A drone's tilting camera hangs between the two arms of this yoke. Datum: middle of the yoke's back face; x right, y forward, z up, in mm.

- Four rubber dampers behind it: M3 at x ±13, z ±8.5.
- A fixed lead tube, 14 across, passes through the centre; the yoke must be free to move 1 mm round it. A retaining clip, 23 across, sits from y 4.6.
- Tilt axis along x, at y 66, z 0. The tilt housings, 26 long in y, fit between faces 166 apart, with 2.9 screws 9.8 before and behind the axis.
- The body's flanks run from (±57, 0) to (±88, 22), at the yoke's height.
- When the drone is folded, its arms leave 180 between them.
- Hard landing: 35 N down at the tilt axis.
- 50 a year, outdoors.

Square corners would run into the body's flanks, so the arms sweep forward on a 45 mm inside radius. That leaves about 2 mm to the flanks. It also lets the yoke be one laser-cut strip with both arms rolled, in 5052-H32, which bends well and stands the weather under paint.

The strip is 3 mm thick and 16 mm high. On landing each side twists under 17.5 x 66 = 1,155 N mm, about 27 MPa in shear, which is low for this alloy. Outside width is 172 mm, inside the 180 mm left by the folded arms.

At the back the strip widens to a 34 x 25 mm pad, to take the dampers' holes round a 16.5 mm eye. The eye clears the tube by 1.25 mm all round, yet the clip cannot pass it. The arms end at y 81, just past the housings, with rounded tips.

The model, in build123d:

```python
"""Camera yoke. Its origin is the middle of its back face."""

from build123d import *

M3_CLEAR = 3.4
TILT_Y = 123
TILT_Z = 13
YOKE_DAMPERS = [(sx * 13, TILT_Z + sz * 8.5) for sx in (-1, 1) for sz in (-1, 1)]
YOKE_BACK, YOKE_T, YOKE_H, YOKE_W, YOKE_R, YOKE_END = 57, 3, 16, 172, 45, 138
YOKE_PAD, YOKE_EYE, YOKE_SCREW = (34, 25), 16.5, 9.8
YOKE_IN = YOKE_W / 2 - YOKE_T
CUT = Mode.SUBTRACT
ON_FLOOR = (Align.CENTER, Align.CENTER, Align.MIN)


def both(half):
    return (-half, half)


def barrel(d, start, end, mode=Mode.ADD):
    """A cylinder between two points, in the piece being built."""
    way = Vector(end) - Vector(start)
    with Locations(Plane(start, z_dir=way)):
        Cylinder(d / 2, way.length, align=ON_FLOOR, mode=mode)


reach, outer_r = YOKE_END - YOKE_BACK, YOKE_R + YOKE_T
with BuildPart() as part:
    with BuildSketch():
        RectangleRounded(YOKE_W, 4 * reach, outer_r, align=(Align.CENTER, Align.MIN))
        with Locations((0, YOKE_T)):
            RectangleRounded(2 * YOKE_IN, 4 * reach, YOKE_R, align=(Align.CENTER, Align.MIN), mode=CUT)
        Rectangle(YOKE_W, reach, align=(Align.CENTER, Align.MIN), mode=Mode.INTERSECT)
    extrude(amount=YOKE_H / 2, both=True)
    fillet(part.edges().filter_by(Axis.X).group_by(Axis.Y)[-1], YOKE_H / 4)
    with BuildSketch(Plane.XZ):
        RectangleRounded(*YOKE_PAD, 3)
    extrude(amount=-YOKE_T)
    barrel(YOKE_EYE, (0, 0, 0), (0, YOKE_T, 0), CUT)
    for x, z in YOKE_DAMPERS:
        barrel(M3_CLEAR, (x, 0, z - TILT_Z), (x, YOKE_T, z - TILT_Z), CUT)
    for y in both(YOKE_SCREW):
        barrel(M3_CLEAR, (-YOKE_W, TILT_Y - YOKE_BACK + y, 0), (YOKE_W, TILT_Y - YOKE_BACK + y, 0), CUT)

result = part.part
```
